A conveyor's sliding surface is a 2 mm steel sheet, 504 mm wide, that needs a stiffener along each long edge. The same part must hold the belt guide. Datum: the sheet's top face at its edge, midway along the guide.

The guide is an upright 2 mm strip, 30 mm high, standing on the sheet with its outer face flush with the sheet's edge. It has M4 screws 15 mm above the datum, at 230 and 660 mm to either side. Cross bearers under the sheet leave free space from 737 mm one way to 687 mm the other. Side cheeks stand 25 mm outside the edge, but only from 810 mm one way and 760 mm the other.

Each stiffener carries about 160 N, spread over 1,450 mm between bearers. Sag should stay under 3 mm. We need 24 a year.

Two jobs at right angles suggest an angle section. One leg goes under the sheet and supports it over 27 mm; the other rises outside its edge and backs the guide.

I take 30 x 30 x 3 mm in S235, ordered as sharp-edged angle with a square root. Ordinary rolled angle has a root radius of about 5 mm, and the sheet's square edge would ride up on it. With 160 N spread over 1,450 mm it sags about 2.1 mm and sees about 43 MPa, not counting help from the guide. Its upright leg ends 25 mm above the sheet, below the guide's top, and stands only 3 mm outside the edge. The cheeks begin beyond its ends.

The length is 1,360 mm, which clears both bearers. Sheet and guide carry on over the short gaps. Four 4.5 mm holes lie 20 mm from the heel, at 20, 450, 910 and 1,340 mm. They are symmetrical, so one part fits both edges. It is sawn, drilled in a jig and welded to the sheet.

The model, in build123d:

```python
"""Bed angle. The origin is the heel at one end: x runs in under the sheet, y up and z along the edge. The brief's datum lies at (3, 5, 680)."""

from collections import namedtuple
from math import radians, tan
from build123d import *

UP = (0, 0, 1)
BACK = (0, 1, 0)
RIGHT = (1, 0, 0)
CLEAR = {3: 3.4, 4: 4.5, 5: 5.5, 6: 6.6, 8: 9, 10: 11}  # clearance holes, ISO 273 medium
Bore = namedtuple("Bore", "at along d depth pitch drilled blind sink ream", defaults=(0, 0, False, 0, False))


def plain(d, at, along, depth, **more):
    return Bore(at, along, d, depth, **more)


ANGLE, ANGLE_WALL = 30, 3
ANGLE_30 = {"type": "angle", "w": ANGLE, "h": ANGLE, "wall": ANGLE_WALL}
SHEET = 2  # thickness of the sliding sheet and of the guide
GUIDE_SCREWS = (-660, -230, 230, 660)
GUIDE_SCREW_Z = 15
BED_ANGLE_L = 1360
BED_ANGLE_HOLES = [plain(CLEAR[4], (0, ANGLE_WALL + SHEET + GUIDE_SCREW_Z, BED_ANGLE_L / 2 + y), RIGHT, ANGLE_WALL) for y in GUIDE_SCREWS]


def at(x, y, z, axis=UP, across=None):
    """A place whose z points along axis and whose x along across."""
    return Location(Plane((x, y, z), across or (BACK if abs(axis[0]) == 1 else UP if axis[0] else RIGHT), axis))


def drill(holes):
    """Each hole to its depth, with the core hole under a thread, the drill's point and the countersink."""
    tools = []
    for h in holes:
        r, core, deep = h.d / 2, round(h.d - h.pitch, 1) / 2 if h.pitch else h.d / 2, max(h.drilled, h.depth)
        mouth = [(h.sink / 2, -0.01), (h.sink / 2, 0), (r, h.sink / 2 - r)] if h.sink else [(r, -1)]
        below = [(core, h.depth), (core, deep)] if deep > h.depth else []
        half = [(0, mouth[0][1]), *mouth, (r, h.depth), *below, (0, deep + core * tan(radians(31)) * h.blind)]
        tools.append(at(*h.at, h.along) * Solid.revolve(Face(Wire.make_polygon([(x, 0, z) for x, z in half])), 360, Axis.Z))
    if tools:
        add(tools, mode=Mode.SUBTRACT)


def section(stock):
    with BuildSketch() as sketch:
        kind, wall = stock["type"], stock.get("wall", 0)
        if kind in ("round", "tube"):
            Circle(stock["d"] / 2)
            if wall:
                Circle(stock["d"] / 2 - wall, mode=Mode.SUBTRACT)
        elif kind == "hex":
            RegularPolygon(stock["af"] / 2, 6, major_radius=False)
        elif kind == "angle":
            Polygon((0, 0), (stock["w"], 0), (stock["w"], wall), (wall, wall), (wall, stock["h"]), (0, stock["h"]), align=None)
        elif "r" in stock:
            RectangleRounded(stock["w"], stock["h"], stock["r"])
            if wall:
                RectangleRounded(stock["w"] - 2 * wall, stock["h"] - 2 * wall, stock["r"] - wall, mode=Mode.SUBTRACT)
        else:
            Rectangle(stock["w"], stock["h"])
    return sketch.sketch


stock = ANGLE_30
length = BED_ANGLE_L
holes = BED_ANGLE_HOLES
mitres = 0

with BuildPart() as bar:
    extrude(section(stock), length)
    if mitres:
        split(bisect_by=Plane((0, 0, stock["w"] / 2), z_dir=(1, 0, 1)))
    if mitres == 2:
        split(bisect_by=Plane((0, 0, length - stock["w"] / 2), z_dir=(1, 0, -1)))
    drill(holes)

result = bar.part
```
